When a vacuum gauge returns to atmosphere, its pointer should come to rest against something at zero. That is this part's job, and 20,000 gauges a year need one each. It stands in a 1 mm hole in a dial 0.8 mm thick, whose back is open there for fastening. Measured from the dial's face, the pointer's needle runs between 2.1 and 2.5 mm and the window starts at 4.6 mm. The needle is 0.7 mm wide and touches 15.5 mm from its axis; the hole's centre is 1.05 mm to the side of the needle's centreline at zero. The pointer turns 270° for 1 bar. The load is only the light pointer and the shaking of a pump, in glycol at -20 to +60 °C.

The hole's position fixes the diameter: 1.05 mm less half the needle's 0.7 mm leaves a radius of 0.7 mm, so the pin is 1.4 mm thick. It is 2.9 mm high, which is 0.4 mm above the needle's front, so the needle cannot ride over it, and 1.7 mm short of the window.

Below is a 0.9 mm shank for the 1 mm hole. The step between the two diameters sits on the dial's face and sets the height. The shank's end is upset behind the dial to 1.5 mm, wider than the hole, which holds the pin without a thread or glue in the glycol.

The small looseness before riveting hardly matters: 0.05 mm sideways at 15.5 mm is 0.2° of 270°, under 0.001 bar.

I cold head it from brass C260. That suits a tiny stepped pin in this number, and the alloy is ductile enough to be upset again at assembly.

The model, in build123d:

```python
"""Stop pin."""

from build123d import *

DIAL_T = 0.8
PIN_D = 1.4
PIN_H = 2.9
PIN_SHANK = 0.9
UPSET_RIM = 0.3
UPSET_H = 0.3


def turned(outline, axis=Axis.Z, mode=Mode.ADD, blends=(), radius=1):
    """Revolves an outline, closed to its axis, into the part being built; blends are the corners to round."""
    plane = Plane.YX if axis == Axis.X else Plane.XY if axis == Axis.Y else Plane.XZ
    ends = [(0, at) for d, at in (outline[-1], outline[0]) if d]
    with BuildSketch(plane) as half:
        Polygon(*[(d / 2, at) for d, at in outline], *ends, align=None)
        for d, at in blends:
            fillet(half.vertices().sort_by_distance((d / 2, at))[0], radius)
    revolve(half.sketch, axis, mode=mode)


PIN_TOP = [(PIN_D, 0), (PIN_D, PIN_H)]
top = PIN_TOP
shank = PIN_SHANK
sheet = DIAL_T

upset = shank + 2 * UPSET_RIM
with BuildPart() as pin:
    turned([(upset, -sheet - UPSET_H), (upset, -sheet), (shank, -sheet), (shank, 0), *top])

result = pin.part
```
